At the tip of a robot's wrist a reducer turns the tool flange. Its output needs a lip seal, and this part holds it.

From the reducer's flange face, z = 0:
- Flange: 132 mm in diameter. A fixed lip of 102 mm diameter rises 1 mm from it; the upper 0.5 mm of the lip is chamfered.
- An O-ring in the flange lies between 104.6 and 108.4 mm diameter and needs a flat face over it.
- Lip seal 85 x 102 x 7, pressed in from z = 1; it runs on the 85 mm output.
- The rotating tool flange, 100 mm in diameter, extends from z = 9 to 27. Tools of any width may sit at z = 27.
- Eight M6 cap screws on a 118 mm circle, the first at 22.5°, hold reducer and part together.
- IP67, near weld spatter.
- 1,500 a year.

One straight bore of 102 mm serves three neighbours. It centres on the reducer's lip, takes the seal, and runs on round the tool flange with a 1 mm gap, which shields the seal from spatter. The ring is 19 mm high and so ends 8 mm below any tool.

The bore's rear chamfer is only 0.1 mm, which leaves a land of 0.4 mm on the lip; the lip's own chamfer leads the ring on. A rear chamfer of 0.5 mm, like the one in front, would end where the lip's begins, so edge would meet edge with no land between them; with each chamfer 0.1 mm deeper, the ring could sit 0.2 mm off centre.

The screws bear 8 mm above the reducer, in pockets of 12 mm diameter. Each pocket reaches out to a radius of 65 mm. At the flange's full 66 mm the ring would keep a 1 mm skin outside it, so the flank steps in above z = 7, to 62 and then 60 mm, and the pockets open sideways. Toward the bore 2 mm remain.

The flat rear face covers the O-ring. The ring carries no drive torque, so 6061 is strong enough and keeps the wrist's tip light. It is turned from tube, drilled and painted.

The model, in OpenSCAD:

```openscad
// Seal ring. z counts from the wrist's centre: the reducer's flange face, the brief's z = 0, lies at z = 148 here.

$fn = 192;
eps = 0.01;

FLANGE_REACH = 175;
CLEARANCE = 6.6;  // M6
LEAD = 0.5;  // lead-in chamfer

REDUCER_FLANGE = 22;  // height
CASE_BOLTS_PCD = 118;
CASE_BOLTS_COUNT = 8;
CASE_BOLTS_START = 22.5;
TWIST_SEAL_D = 102;

BARREL_R = 66;
BARREL_FRONT = 126;
SEAL_RING_Z = BARREL_FRONT + REDUCER_FLANGE;
SEAL_RING_TOP = FLANGE_REACH - 8;
SEAL_RING_SEAT = 8;
SEAL_RING_EDGE = 0.1;  // the bore's rear chamfer; it leaves a land of 0.4 on the reducer's lip, which has the lead-in
SINK_D = 12;

// (r, z, chamfer)
SEAL_RING = [
    [TWIST_SEAL_D / 2, SEAL_RING_Z, SEAL_RING_EDGE],
    [BARREL_R, SEAL_RING_Z, LEAD],
    [BARREL_R, SEAL_RING_Z + SEAL_RING_SEAT - 1, 0],
    [BARREL_R - 4, SEAL_RING_Z + SEAL_RING_SEAT + 1, 0],
    [BARREL_R - 6, SEAL_RING_TOP, 1],
    [TWIST_SEAL_D / 2, SEAL_RING_TOP, LEAD]
];

function xy(corner) = [corner[0], corner[1]];

// The point at a distance from a towards b.
function towards(a, b, distance) = a + (b - a) / norm(b - a) * distance;

// A turned profile (r, z, chamfer) as plain corners.
function chamfered(profile) = let (n = len(profile)) [
    for (i = [0 : n - 1])
        let (
            here = xy(profile[i]),
            size = profile[i][2],
            before = xy(profile[(i + n - 1) % n]),
            after = xy(profile[(i + 1) % n])
        )
        each size > 0
            ? [towards(here, before, size), towards(here, after, size)]
            : [here]
];

module seal_ring_holes() {
    for (k = [0 : CASE_BOLTS_COUNT - 1])
        rotate([0, 0, CASE_BOLTS_START + 360 * k / CASE_BOLTS_COUNT])
            translate([CASE_BOLTS_PCD / 2, 0, 0]) {
                translate([0, 0, SEAL_RING_Z - eps])
                    cylinder(d = CLEARANCE, h = SEAL_RING_TOP - SEAL_RING_Z + 2 * eps);
                translate([0, 0, SEAL_RING_Z + SEAL_RING_SEAT])
                    cylinder(d = SINK_D, h = SEAL_RING_TOP - SEAL_RING_Z - SEAL_RING_SEAT + eps);
            }
}

difference() {
    rotate_extrude()
        polygon(chamfered(SEAL_RING));
    seal_ring_holes();
}
```
